- Roof of a robot's cabinet frame; guides the lift that passes through it.
- Datum: lift screw's axis, x across, y rearward (mm).
- Rests on four uprights at (±163, ±168), tapped M5. Covers around it leave 346 x 376 inside, corners R10.
- Screw: ball bearing, 26 outside, 8 wide.
- Four ball bushes, 32 outside, at (±100, ±100); flanges with four M5 screws on a 43 circle, on the diagonals.
- Screw brake on top: M3 on a 48 circle at 90°, 210° and 330°.
- M12 barrels at (50, 50) and (−50, ±50).
- A flat frame, 334 x 364 outside and 20 wide, lies on top; ears on its inside take M4 at (±139, −135) and (±139, 65).
- Three leads rise at x 110 to 120, y 34; two more, from the brake and the barrel at (50, 50), slant up at about x −120 to −100, y 0 to 10.
- Load: 200 N sideways, 345 above the top face.
- Rubber stops on the lift meet the bushes at both ends of its stroke: at the bottom up to 2,400 N downward (drive 2,000, payload 300, head about 100), at the top up to 1,900 N upward (drive less head), shared by the four.
- 100 a year.

Four bushes and a screw run together only if their centres agree. The outline is laser cut from 8 mm 6061-T6, then the bearing seat and the four bush seats are bored in one set-up. The 8 mm matches the bearing's width.

The shove brings 200 × 0.345 = 69 N m into the plate. Even if half of it crossed one section through the bush seats, where about 163 mm of width remains, the stress would be 35,000 / 1,740 mm³ = 20 MPa.

The stops bring more. Each pair of bushes takes 1,200 N, 63 mm inside the uprights, so 76 N m crosses the plate's middle, where about 144 mm of width remains: 76,000 / 1,540 mm³ = 49 MPa. 6061-T6 yields at about 275 MPa. At the top of the stroke the plate is bent less, and pulls on the uprights' four M5 screws with 1,900 / 4 = 475 N each; they hold several thousand.

That leaves room for four windows, which keep a rim and two diagonal spokes running through the bushes. They save about 0.7 kg, and the two toward +x and −x let the leads up.

The frame on top overlaps the uprights' screws, so those holes are countersunk. The bush, brake and frame screws have threads in the plate itself. The outline is 344.4 x 374.4 mm, leaving 0.8 mm to the covers all round.

CAD program (CadQuery, mm):

```python
"""Top plate."""

import math
import cadquery as cq

SIDES = (1, -1)
CLEAR = {3: 3.4, 4: 4.5, 5: 5.5, 6: 6.6, 8: 9}
LEAD_IN = 0.5


def grid(x, y, about=(0, 0)):
    """Four points, x and y to each side of a centre."""
    return [(about[0] + i * x, about[1] + j * y) for j in (-1, 1) for i in SIDES]


def ring(diameter, angles, about=(0, 0)):
    """Points on a bolt circle."""
    return [(about[0] + diameter / 2 * math.cos(math.radians(a)), about[1] + diameter / 2 * math.sin(math.radians(a))) for a in angles]


DIAGONALS = (45, 135, 225, 315)
CAB_W, CAB_R = 350, 12
CAB_L = 380  # depth
SKIN_T = 2
PROFILE = 20
FRAME_X, FRAME_Y = (CAB_W - PROFILE) / 2 - SKIN_T, 168
UPRIGHTS = grid(FRAME_X, FRAME_Y)
PLATE_T = 8
RODS = grid(100, 100)
LINEAR_BUSH_D = 32
LINEAR_BUSH_PCD = 43
TOP_BEARING_SEAT = 26.03
BELLOWS_SCREWS = [(s * 139, y) for s in SIDES for y in (-135, 65)]
WINDOW_TIP, WINDOW_BASE, WINDOW_R = 45, (128, 150), 10
TOP_LIMIT = (50, 50)
LIMIT_HOLE = 12.5
ANTENNAS = [(-50, s * 50) for s in SIDES]
ANTENNA_HOLE = 12.5
BRAKE_SCREWS = ring(48, (90, 210, 330))


def cabinet_plan(inset=0):
    """The cabinet's outline, as a sketch."""
    return cq.Sketch().rect(CAB_W - 2 * inset, CAB_L - 2 * inset).vertices().fillet(CAB_R - inset)


SINK = {5: 11.2, 6: 13.44}  # ISO 10642 heads
BUSH_SCREWS = [p for rod in RODS for p in ring(LINEAR_BUSH_PCD, DIAGONALS, rod)]


def spoke_windows():
    """Four windows that leave a rim and two diagonal spokes."""
    windows = cq.Workplane("XY")
    for turn, base in zip((0, 90, 180, 270), WINDOW_BASE * 2):
        half = min(base - WINDOW_TIP, 62)
        window = (
            cq.Workplane("XY")
            .polyline([(WINDOW_TIP, 0), (WINDOW_TIP + half, -half), (base, -half), (base, half), (WINDOW_TIP + half, half)])
            .close()
            .extrude(PLATE_T)
            .edges("|Z")
            .fillet(WINDOW_R)
        )
        windows = windows.add(window.rotate((0, 0, 0), (0, 0, 1), turn))
    return windows.combine()


plate = (
    cq.Workplane("XY")
    .placeSketch(cabinet_plan(SKIN_T + 0.8))
    .extrude(PLATE_T)
    .cut(spoke_windows())
    .faces(">Z")
    .workplane(origin=(0, 0, PLATE_T))
    .pushPoints(RODS)
    .hole(LINEAR_BUSH_D)
    .pushPoints(BUSH_SCREWS)
    .hole(5)
    .pushPoints(BELLOWS_SCREWS)
    .hole(4)
    .pushPoints(BRAKE_SCREWS)
    .hole(3)
    .pushPoints([TOP_LIMIT])
    .hole(LIMIT_HOLE)
    .pushPoints(ANTENNAS)
    .hole(ANTENNA_HOLE)
    .pushPoints(UPRIGHTS)
    .cskHole(CLEAR[5], SINK[5], 90)
    .pushPoints([(0, 0)])
    .cskHole(TOP_BEARING_SEAT, TOP_BEARING_SEAT + 2 * LEAD_IN, 90)
)

result = plate
```
